Between the 250 V contacts of a plug-in relay and its 24 V timer board, a support must part the two and carry the board, including the push when a dial is pressed onto its potentiometer. From the middle of the plug face, the base's floor is 3 mm up, with 1.4 mm holes, 1.9 mm deep, at (±8, 11) and (±8, -4.7); the board, 17.8 x 24 x 1 mm, lies at 39.2 mm, with notches 3.7 mm wide at y 0 that leave 15.9 mm between them. The relay's leads reach about 31 mm up, its contact carrier swings 17.4 mm wide between y 5 and 9.2 mm, its coil, 14.2 mm across, and its yoke, 13 mm wide, stand midway between the sides, the yoke reaching down to y -11.6 mm, the coil's terminals fill the width below y -9.6 mm, and four wires rise there to the board; the case is 18.8 x 25.1 mm inside at 1 mm, narrowing by 0.5° a side; 300,000 a year, -10 to 50 °C.

The carrier is 17.4 mm wide in a case of barely 18.8 mm, so no wall can pass beside it. I put a 1 mm shelf at 32 mm on three walls that leave the sides open there: one across the top and a short one at each side, ending at y -9.3 mm before the coil's terminals. Notches in the shelf's lower corners let the wires through.

Ribs stiffen the walls above the four holes, and the board's posts stand over them, so the dial's push runs almost straight into the base. The pegs are square, 1.6 mm over corners that crush in the 1.4 mm holes.

Flame-retardant nylon, injection moulded, suits the two snap hooks. Each is 0.9 mm thick and 7.4 mm long to its ledge, and bends by 0.45 mm to pass the board: 1.5 x 0.9 x 0.45 / 7.4² = 1.1% strain. Windows under the barbs let the mould's core form the ledges without slides.

CAD program (CadQuery, mm):

```python
"""Support. A shelf between relay and timer, on three ribbed walls that guide the case; posts over the ribs and two hooks hold the board."""

from math import radians, sqrt, tan
import cadquery as cq

DRAFT = 0.5
SLOPE = tan(radians(DRAFT))
PLAY = 0.2
CRUSH = 0.2
SIDES = (1, -1)
FLOOR_Z = 3
SHELF_W, SHELF_H, SHELF_R, SHELF_T, SHELF_Z = 18, 24.2, 0.8, 1, 32
SKIRT_T, SKIRT_Y, NOTCH_X = 1, -9.3, 4
LEG_W, LEG_X, LEG_Y, LOW_LEG_Y, POST_D, PEG_D, PEG_L, PEG_TIP = 1.9, 8, 11, -4.7, 1.4, 1.4, 1.3, 0.5
LEGS = [(s * LEG_X, y) for s in SIDES for y in (LEG_Y, LOW_LEG_Y)]
POSTS = [(s * x, y) for s in SIDES for x, y in ((SHELF_W / 2 - SHELF_R, SHELF_H / 2 - SHELF_R), (LEG_X, LOW_LEG_Y))]
HOOK_X, HOOK_W, HOOK_T, BARB = 8, 3, 0.9, 0.5
BOARD_T = 1
BOARD_Z = 39.2
BOARD_TOP = BOARD_Z + BOARD_T
HOOK_Z = BOARD_TOP + PLAY


def plug_plane(z):
    return cq.Workplane("XY", origin=(0, 0, z))


def relay_room(reach):
    """The room inside the support's walls: open at the sides for the pole leads, and below for the yoke."""
    outlines = []
    for z in (FLOOR_Z, SHELF_Z):
        grow = SLOPE * (SHELF_Z - z)
        far, skirt = reach + grow, SKIRT_Y + grow
        top, side, rib = SHELF_H / 2 - SKIRT_T + grow, SHELF_W / 2 - SKIRT_T + grow, LEG_X - LEG_W / 2 + grow
        upper, lower = LEG_Y - LEG_W / 2 + grow, LOW_LEG_Y + LEG_W / 2 - grow
        step = LOW_LEG_Y - LEG_W / 2 + grow
        half = [(far, -far), (far, skirt), (side, skirt), (side, step), (rib, step),
                (rib, lower), (far, lower), (far, upper), (rib, upper), (rib, top)]
        outlines.append(plug_plane(z).polyline(half + [(-x, y) for x, y in half[::-1]]).close().val())
    return cq.Workplane(obj=cq.Solid.makeLoft(outlines, True))


shelf_top, ledge, spread = SHELF_Z + SHELF_T, HOOK_Z, 2 * SLOPE * (SHELF_Z + SHELF_T - FLOOR_Z)
footprint = cq.Sketch().rect(SHELF_W + spread, SHELF_H + spread).vertices().fillet(SHELF_R + spread / 2)
support = plug_plane(FLOOR_Z).placeSketch(footprint).extrude(shelf_top - FLOOR_Z, taper=DRAFT)
support = support.cut(relay_room(SHELF_H))

notches = (  # the links are laid in here
    plug_plane(SHELF_Z)
    .pushPoints([(s * (NOTCH_X + SHELF_W / 2), SKIRT_Y - SHELF_H / 2) for s in SIDES])
    .rect(SHELF_W, SHELF_H)
    .extrude(SHELF_T)
    .edges("|Z")
    .fillet(0.6)
)
windows = (  # windows under the barbs
    plug_plane(SHELF_Z)
    .pushPoints([(s * (HOOK_X - 0.5), 0) for s in SIDES])
    .rect(1.2, HOOK_W + 0.4)
    .extrude(SHELF_T)
)
support = support.cut(notches).cut(windows)

# pointed square pegs, whose corners crush in round holes
peg_side = (PEG_D + CRUSH) / sqrt(2)
pegs = plug_plane(FLOOR_Z).pushPoints(LEGS).rect(peg_side, peg_side).extrude(-PEG_L)
tips = plug_plane(FLOOR_Z - PEG_L).pushPoints(LEGS).rect(peg_side, peg_side).extrude(-PEG_TIP, taper=25)
posts = plug_plane(shelf_top).pushPoints(POSTS).circle(POST_D / 2).extrude(BOARD_Z - shelf_top, taper=DRAFT)
support = support.union(pegs).union(tips).union(posts)

back = HOOK_X + HOOK_T
arm = [(shelf_top, HOOK_X + 0.1, back + 0.1, HOOK_W + 0.15), (ledge, HOOK_X, back, HOOK_W)]
barb = [(ledge, HOOK_X - BARB, back, HOOK_W), (ledge + 0.3, HOOK_X - BARB, back, HOOK_W), (ledge + 1.5, HOOK_X + 0.1, back, HOOK_W)]
for s in SIDES:
    for sections in (arm, barb):
        wires = [
            plug_plane(z).center(s * (inner + outer) / 2, 0).rect(outer - inner, width).val()
            for z, inner, outer, width in sections
        ]
        support = support.union(cq.Workplane(obj=cq.Solid.makeLoft(wires, True)))

result = support
```
